A large front flap of 2 mm sheet steel hangs on three butt hinges. The sheet is too thin to hold the hinge screws, so something behind it must.

- Each hinge leaf is 90 mm long and 2.5 mm thick, and lies on the outside of the sheet.
- Four M5 × 10 screws per leaf, in one row at −35, −12, 12 and 35 mm from the hinge's middle, pass through leaf and sheet.
- The screw row is 20 mm below the flap's top edge. That edge is folded inward, and the bend takes up the first 4 mm.
- The flap weighs about 17 kg, and two gas springs push on it with 280 N each.
- The piece must stay on the steel flap when the hinge is taken off.
- 90 a year, indoors.

A flat strip, 90 × 20 × 5 mm, laser-cut from S235 with four M5 threads. Mild steel can be welded to the flap, so the threads stay in place when the hinge comes off.

The thickness follows from the screw. Of its 10 mm, leaf and sheet take 4.5, which leaves 5.5. A 5 mm strip uses all of that but half a millimetre and gives M5 six turns.

Even if weight and both springs pulled the same way on one hinge, it would see 170 + 560 = 730 N, or about 180 N a screw, so strength does not decide anything here.

The strip is as long as the leaf and spreads the load over the same length of sheet. At 20 mm wide its upper edge stays 10 mm below the flap's edge, clear of the bend. The corners are rounded to 3 mm.

The model, in build123d:

```python
"""Hinge backing."""

import math
from build123d import *

def spot(axis, point, height):
    """A point across an axis, at a height along it."""
    return {"x": (height, *point), "y": (point[0], height, point[1]), "z": (*point, height)}[axis]


X, Y, Z = Vector(1, 0, 0), Vector(0, 1, 0), Vector(0, 0, 1)
AXES = {"x": X, "y": Y, "z": Z}
CENTRE = [(0, 0)]
HINGE_HOLES = (-35, -12, 12, 35)


def rod(diameter, start, end, at=CENTRE, axis="z", mode=Mode.ADD):
    with Locations(*[Plane(spot(axis, p, (start + end) / 2), z_dir=AXES[axis]) for p in at]):
        Cylinder(diameter / 2, abs(end - start), mode=mode)


def bore(diameter, start, end, at=CENTRE, axis="z"):
    rod(diameter, start, end, at, axis, Mode.SUBTRACT)


def raise_up(sketch, start, end, axis="z", mode=Mode.ADD):
    """Extrudes a sketch along an axis."""
    plane = {"x": Plane.YZ.offset(start), "y": Plane.XZ.offset(-start), "z": Plane.XY.offset(start)}[axis]
    extrude(plane * sketch, abs(end - start), dir=AXES[axis] * math.copysign(1, end - start), mode=mode)


def slab(width, height, radius, start, end, at=CENTRE, axis="z", mode=Mode.ADD):
    """Rounded rectangles, extruded; with the radius at half the narrow side, slots."""
    with BuildSketch(mode=Mode.PRIVATE) as outline:
        with Locations(*at):
            if 2 * radius >= min(width, height):
                SlotOverall(max(width, height), min(width, height), rotation=90 * (height > width))
            else:
                RectangleRounded(width, height, radius)
    raise_up(outline.sketch, start, end, axis, mode)


with BuildPart() as backing:
    slab(90, 20, 3, 0, 5)
    bore(5, 0, 5, [(x, 0) for x in HINGE_HOLES])

result = backing.part
```
